Job: close the rear of a small electric drive in a robot's shin, and keep fingers and knocks off its 48 V circuit board. Distances count rearward from the drive's end face, which is 72 mm across.

- A centring step on that face is 57.56 mm across and 1.5 high.
- The board is 47 mm across; its rear face lies at 9.6 mm.
- A socket, 14 x 10 mm, stands on the board, centred 17.5 mm off the axis, and reaches 14.8 mm.
- Its plug comes in radially. The plug's hood is 15 mm wide and spans 7.3 to 14.8 mm.
- Six M2.5 screws that clamp the drive together enter at radius 33, every 60 degrees, one in line with the socket.
- The plug must come off with the part in place.
- 40 a year.

I turn a cup from solid 6061-T6 and mill one opening in it. At 40 a year that needs no tool, and the metal takes knocks with a thin wall.

The flange is 72 mm across and 2 thick and lies under the heads of the drive's own six screws, so the cover needs none of its own. The cup is 60 mm outside with a 1.2 mm wall. Its bore fits the centring step, and its outside stays 0.75 mm clear of the screw heads.

The cup is 15 mm high with a 1.5 mm end, which leaves 3.9 mm behind the board. The socket reaches into the thickness of that end, so the opening cuts through end and wall together. It is 17 mm wide, 1 mm more than the hood on each side, and starts 6.3 mm from the seat. The flange below it stays whole and still clamps under the screw in line with the plug.

The model, in build123d:

```python
"""Ankle cover. It seats on the drive's end face at z = -2, and rearward is -z."""

from math import asin, atan2, cos, degrees, dist, hypot, radians, sin
from types import SimpleNamespace as Sizes
from build123d import *

PRESS = 0.02  # a pressed shaft over its hole
DOWEL_SLIP = 0.03
CLEAR = {2: 2.4, 2.5: 2.9, 3: 3.4, 4: 4.5, 5: 5.5, 6: 6.6}  # ISO 273
CAP_HEAD = {2: 3.8, 2.5: 4.5, 3: 5.5, 4: 7, 5: 8.5, 6: 10}  # ISO 4762


def unit(series, name, **sizes):
    """motor, housing and ends name the pieces that it shares with another."""
    return Sizes(**vars(series) | dict.fromkeys(("name", "motor", "housing", "ends"), name) | sizes)


SMALL = Sizes(hollow=17, keep_length=12, dowel=(4, 18), dowel_fit=DOWEL_SLIP, gear_flange=3, boss=5, flange=2, rim=2, dome_wall=1.2, cap=17, board=47, board_z=10, board_rim=36,
              board_screws=(2, 20.5, 2), lead_r=21, land_r=17, land_pitch=9.2, brake=(36, 16, 6), ring_z=-1, rib_pitch=4, ratio=-100)
MEDIUM = unit(SMALL, "Medium", size="Medium", d=70, pilot=(52, 2), lip=47, ring=(40, 51, 5), nose=5.5, collar=44, out=(6, 13.5, 3), keep=(3, 13.5, 3),
              mount=(6, 30.5, 3), front=15, gear_d=56, gear_bore=51, sun_d=48.6, coil_d=60, coil_bore=38, lid=(6, 32.5, 2.5), dome=60,
              gear=(12.5, 20), coil=(22.5, 36), back=43, ribs=(0, 3), rating=(24, 54, 170))
ANKLE = unit(MEDIUM, "Ankle", size="Ankle", motor="Medium", d=72, pilot=(56, 2), lip=52, ring=(35, 60, 10), collar=41, out=(6, 14, 4), keep=(3, 14, 3), keep_length=16,
             dowel=(4, 24), dowel_fit=-PRESS, mount=(6, 33, 3), front=20, gear_d=61, gear_bore=56, sun_d=16, boss=6, lid=(6, 33, 2.5),
             gear=(17.5, 30), coil=(32.5, 46), back=48, ratio=50, rating=(20, 60, 500))
RIM_FLOOR = 2
BOARD_T = 1.6
LEG_SOCKET, LEG_SOCKET_R = (20, 9, 16), 28  # XT60 with two signal pins, and its plug
ARM_SOCKET, ARM_SOCKET_R = (14, 10, 5.2), 17.5  # XT30 with two signal pins, at a right angle
ARM_PLUG = (15, 14.5, 7.5)
SKETCH_PLANES = {"X": Plane.YZ, "Y": Plane.XZ, "Z": Plane.XY}
AXES = {"X": Vector(1, 0, 0), "Y": Vector(0, 1, 0), "Z": Vector(0, 0, 1)}


def polar(r, angle, centre=(0, 0)):
    return centre[0] + r * cos(radians(angle)), centre[1] + r * sin(radians(angle))


def bolt_circle(count, r, centre=(0, 0)):
    """Evenly spaced points, symmetric about the second axis."""
    return [polar(r, {2: 0, 3: 30, 4: 45, 6: 0, 8: 22.5}[count] + 360 * k / count, centre) for k in range(count)]


def belt(*wheels):
    """Sketch of a belt run anticlockwise round wheels (u, v, r); r = 0 is a corner, r < 0 a hollow."""
    runs = []
    for (u0, v0, r0), (u1, v1, r1) in zip(wheels, wheels[1:] + wheels[:1]):
        way = degrees(atan2(v1 - v0, u1 - u0) - asin(max(-1, min(1, (r1 - r0) / hypot(u1 - u0, v1 - v0)))))
        leave, end = polar(r0, way - 90, (u0, v0)), polar(r1, way - 90, (u1, v1))
        runs.append((leave, end if dist(leave, end) > 1e-4 else leave, way))
    with BuildSketch() as sketch:
        with BuildLine():
            for (u, v, r), (_, reach, before), (leave, end, after) in zip(wheels, runs[-1:] + runs, runs):
                if dist(reach, leave) > 1e-4:
                    wrap = (after - before) % 360 if r > 0 else -((before - after) % 360)
                    ThreePointArc(reach, polar(r, before + wrap / 2 - 90, (u, v)), leave)
                if dist(leave, end) > 1e-4:
                    Line(leave, end)
        make_face()
    return sketch.sketch


def polygon(points, radius=0):
    """Sketch through corners (u, v) or (u, v, fillet radius)."""
    if sum(a[0] * b[1] - a[1] * b[0] for a, b in zip(points, points[1:] + points[:1])) < 0:
        points = points[::-1]
    wheels = []
    for a, b, c in zip(points[-1:] + points, points, points[1:] + points[:1]):
        before, after = atan2(b[1] - a[1], b[0] - a[0]), atan2(c[1] - b[1], c[0] - b[0])
        turn = (degrees(after - before) + 180) % 360 - 180
        r = (b[2] if len(b) > 2 else radius) * (1 if turn > 0 else -1)
        wheels.append((*polar(r / cos(radians(turn / 2)), degrees(before) + turn / 2 + 90, b), r))
    return belt(*wheels)


def rectangle(u0, u1, v0, v1, radius=0):
    return polygon([(u0, v0), (u1, v0), (u1, v1), (u0, v1)], radius)


def oblong(a, b, width):
    return belt((*a, width / 2), (*b, width / 2))


def pad(sketch, axis, start, end, mode=Mode.ADD, at=Location()):
    """Extrudes a sketch along X (drawn in y, z), Y (x, z) or Z (x, y)."""
    start, end = sorted((start, end))
    face = at * Pos(AXES[axis] * start) * SKETCH_PLANES[axis].location * sketch
    extrude(face, end - start, dir=(at * Pos(AXES[axis])).position - at.position, mode=mode)


def pocket(sketch, axis, start, end, at=Location()):
    pad(sketch, axis, start, end, Mode.SUBTRACT, at)


def turned(profile, mode=Mode.ADD, at=Location()):
    """Revolves corners (diameter, z) or (diameter, z, chamfer) about z."""
    flat = [Vector(p[0] / 2, p[1]) for p in profile]
    points = []
    for k, (p, here) in enumerate(zip(profile, flat)):
        sides = (flat[k - 1], flat[(k + 1) % len(flat)])
        points += [here + (q - here).normalized() * p[2] for q in sides] if len(p) > 2 else [here]
    revolve(at * Plane.XZ.location * polygon([(p.X, p.Y) for p in points]), Axis.Z.located(at), mode=mode)


def spots(face, level, points):
    """Places on the face that looks along "+X", "-Y" and so on, z out of the metal; holes and their screws share them."""
    axis, out = face[1], AXES[face[1]] * (1 if face[0] == "+" else -1)
    return [Plane(SKETCH_PLANES[axis].from_local_coords(p) + AXES[axis] * level, z_dir=out).location for p in points]


def holes(places, profile, below=0):
    """Sinks a hole, given as diameters and depths from its mouth down, at each place."""
    with BuildPart(mode=Mode.PRIVATE) as cutter:
        closed = [(0, profile[0][1]), *profile, *([(0, profile[-1][1])] if profile[-1][0] else [])]
        turned([(d, -below - depth) for d, depth in closed])
    with Locations(*places):
        add(cutter.part, mode=Mode.SUBTRACT)


def drilled(d, depth):
    return [(d, 0), (d, depth)]


def clearance(m, depth):
    return drilled(CLEAR[m], depth)


def pattern(screws):
    return bolt_circle(*screws[:2])


def lid_points(u):
    """The bolts that close the stack lie between those that mount it."""
    return [(y, x) for x, y in pattern(u.lid)]


def through_points(u):
    """A leg actuator's mounting bolts pass through the stack too."""
    return lid_points(u) + pattern(u.mount) * (u.size == "Leg")


def socket_places(u):
    """Bus sockets on the driver board, from the housing's end."""
    z = -u.board_z - BOARD_T
    return [Pos(0, y, z) for y in ((LEG_SOCKET_R, -LEG_SOCKET_R) if u.size == "Leg" else (ARM_SOCKET_R,))]


def cover_profile(u):
    inside, top = u.dome - 2 * u.dome_wall, -u.flange
    return [(inside, top, 0.3), (u.d, top), (u.d, top - u.rim, 0.5), (u.dome, top - u.rim), (u.dome, -u.cap, 1), (0, -u.cap), (0, -u.cap + 1.5), (inside, -u.cap + 1.5)]


u = ANKLE

with BuildPart() as part:
    turned(cover_profile(u))
    holes(spots("-Z", -u.flange - u.rim, through_points(u)), clearance(u.lid[2], u.rim))
    for x, y in through_points(u) * (u.rim > RIM_FLOOR):  # the heads lie in notches of the rim
        pocket(oblong((x, y), (1.2 * x, 1.2 * y), CAP_HEAD[u.lid[2]] + 1), "Z", -u.flange - u.rim, -u.flange - RIM_FLOOR)
    for at in socket_places(u):
        y = at.position.Y
        if u.size == "Leg":
            pocket(rectangle(-LEG_SOCKET[0] / 2 - 1.5, LEG_SOCKET[0] / 2 + 1.5, y - 6, y + 6, 3), "Z", -u.cap, -u.cap + 2)
        else:
            half, hood_floor = ARM_PLUG[0] / 2 + 1, at.position.Z - ARM_SOCKET[2] + ARM_PLUG[2]
            pocket(rectangle(-half, half, y - ARM_SOCKET[1] / 2 - 1.5, u.d, 3), "Z", -u.cap, hood_floor + 1)

result = part.part
```
